- 7.2 million a year; 72 make one rotor core, in two packs of 18 mm each.
- Job: carry ten poles of surface magnets and close their flux behind them.
- Datum: the rotor's axis.
- Shaft: knurled seat, 17.06 mm.
- Magnets: ten round each pack, every 36°. Each spans 32.6° on a radius of 16.03, bond included, and is 1 mm thick at its edges. They must be placed without a fixture.
- The two packs are turned 3° to each other, ±1.5° from the middle.
- Balance rings on the outer ends have ten holes of 2.5 mm on a 26 mm circle.
- Gap field about 0.9 T at a radius of 19 mm.
- 3.81 N m at peak, 5000 rpm.

Ten magnets need ten stops. On a solid core each stop would have to be milled; in a stamped sheet of M400-50A they come with the outline. Each rib is 0.8 mm wide and rises 0.5, half the magnet's edge, with about 0.08 mm free on either side.

The disc is 32 mm across and its bore 17, for a 0.06 mm press on the knurl. That leaves a ring 7.5 mm wide. Half a pole's flux, 0.9 x 19 / 5, loads it with under 0.5 T, so the steel has plenty in hand.

Five half-sheared studs, 1.52 mm in pits of 1.5, lock the sheets into packs inside the die. They stand on the 26 mm circle in the middle of a pole, where little flux runs round the core. The end sheet's studs stand in the balance ring's holes, and even with the pack turned by 1.5° they clear the 2.5 mm.

CAD program (CadQuery, mm):

```python
"""Rotor lamination."""

import cadquery as cq

CORE_BORE = 17
SHEET = 0.5
LOCK_H = 0.25
LOCK_GRIP = 0.02
POLES = 10
CORE_D, CORE_RIB_W, CORE_RIB_H = 32, 0.8, 0.5
CORE_LOCK_D = 1.5
CORE_LOCKS = 5
BALANCE_CIRCLE = 26

ribs = (
    cq.Workplane("XY")
    .polarArray(CORE_D / 2, 180 / POLES, 360, POLES)
    .rect(2 * CORE_RIB_H, CORE_RIB_W)
    .extrude(SHEET)
    .edges("|Z")
    .fillet(SHEET / 2)
)
sheet = (
    cq.Workplane("XY")
    .circle(CORE_D / 2)
    .circle(CORE_BORE / 2)
    .extrude(SHEET)
    .union(ribs)
)

# the end sheet's studs stand in the balance ring's holes
sockets = (
    cq.Workplane("XY")
    .polarArray(BALANCE_CIRCLE / 2, 0, 360, CORE_LOCKS)
    .circle(CORE_LOCK_D / 2)
    .extrude(LOCK_H)
)
studs = (
    cq.Workplane("XY")
    .workplane(offset=SHEET)
    .polarArray(BALANCE_CIRCLE / 2, 0, 360, CORE_LOCKS)
    .circle((CORE_LOCK_D + LOCK_GRIP) / 2)
    .extrude(LOCK_H)
)

result = sheet.cut(sockets).union(studs)
```
